Air at 5 bar, with some moisture in it, drives this ring-shaped piston to shut the disc clamp of a CNC rotary table; 1,200 a year. It rests on the step of a cylinder whose bore is 140 mm for 10.5 mm in front of that step and 90 mm for 8.5 mm behind it, with the air entering through the larger bore's wall right at the step. From there it moves 1.1 mm forward and presses a disc that doesn't turn, whose face lies 17 mm in front of the step and may be touched only between 100 and 120 mm diameter, with 0.3 mm free at rest; four springs 8 mm thick on a 130 mm circle, set at 22 mm length in pockets 31 mm in front of the step, return it with about 480 N, and the spindle's hub turns inside it within 60 mm diameter.

The air acts on the ring between the two bores: π/4 × (140² − 90²) × 0.5 = 4.5 kN. Stepping the piston puts both O-rings on its outside, so each runs in a plain bore and no inner sleeve is needed. Their grooves leave 2.2 mm for 2.5 mm rings.

At rest only the part inside 120 mm touches the step. The flange outside it stands 1 mm off, so air reaches that ring at once and starts the piston with π/4 × (140² − 120²) × 0.5 = 2.0 kN, four times the springs' force.

The front is a rim from 100 to 120 mm, 16.7 mm ahead of the step, which leaves the 0.3 mm gap. The flange's front, 9 mm ahead, is the springs' seat. The 76 mm bore clears the hub.

C45 tube is turned, with both sealing diameters and grooves cut in one chucking to keep them coaxial. Nickel plating resists the moist air.

CAD program (OpenSCAD, mm):

```openscad
// Piston. z is measured back from the spindle's face, so the cylinder's step lies at z = 144 and the piston moves forward towards lower z.

$fn = 192;

BRAKE_Y = 123;
DISCS = 4;
DISC_T = 0.4;
SPACER_T = 0.6;
ROTOR_D = 120;
STATOR_BORE = 100;
DISC_STEP = SPACER_T + DISC_T;
PACK_END = BRAKE_Y + DISCS * DISC_STEP;
PISTON_GAP = 0.3;
PISTON_D = 140;
PISTON_BORE = 76;
PISTON_PLAY = 0.2;
PISTON_Y = 135;
PISTON_END = 144;
SKIRT_D = 90;  // the piston is stepped, so that both its O-rings run in plain ground bores
SKIRT_END = 152;
PLATE_Y = 133.5;

// Turned outlines: [diameter, z, chamfer if any]
PISTON_OUTSIDE = [
    [ROTOR_D, PACK_END + PISTON_GAP, 0.5],
    [ROTOR_D, PISTON_Y],
    [PISTON_D - PISTON_PLAY, PISTON_Y, 0.3],
    [PISTON_D - PISTON_PLAY, PISTON_END - 1, 0.5],
    [ROTOR_D, PISTON_END - 1],
    [ROTOR_D, PISTON_END],
    [SKIRT_D - PISTON_PLAY, PISTON_END],
    [SKIRT_D - PISTON_PLAY, SKIRT_END, 0.5]
];
PISTON_INSIDE = [
    [STATOR_BORE, PACK_END + PISTON_GAP, 0.5],
    [STATOR_BORE, PLATE_Y],
    [PISTON_BORE, PLATE_Y, 0.3],
    [PISTON_BORE, SKIRT_END, 0.3]
];

// A ring groove: its floor's diameter, where it starts, its width, and the diameter that it is cut into.
PISTON_GROOVES = [
    [PISTON_D - 4.4, PISTON_Y + 1.5, 3.15, PISTON_D],
    [SKIRT_D - 4.4, PISTON_END + 3, 3.15, SKIRT_D]
];

function reversed(points) = [for (i = [len(points) - 1 : -1 : 0]) points[i]];

// The [radius, z] points of a turned outline with its chamfers worked in.
function chamfered(line, outside = true) =
    let (
        way = outside ? -1 : 1,
        first = line[0],
        last = line[len(line) - 1],
        ends = concat([[first[0] + 10 * way, first[1]]], line, [[last[0] + 10 * way, last[1]]])
    )
    [
        for (i = [0 : len(line) - 1])
            let (p = line[i], corner = [p[0] / 2, p[1]])
            each (len(p) > 2
                ? [for (to = [ends[i], ends[i + 2]])
                    let (side = [to[0] / 2, to[1]] - corner)
                    corner + side * (p[2] / norm(side))]
                : [corner])
    ];

module turned(outside, bore, grooves) {
    rotate_extrude()
        difference() {
            polygon(concat(reversed(chamfered(bore, false)), chamfered(outside)));
            for (groove = grooves)
                translate([groove[0] / 2, groove[1]])
                    square([groove[3] - groove[0], groove[2]]);
        }
}

turned(PISTON_OUTSIDE, PISTON_INSIDE, PISTON_GROOVES);
```
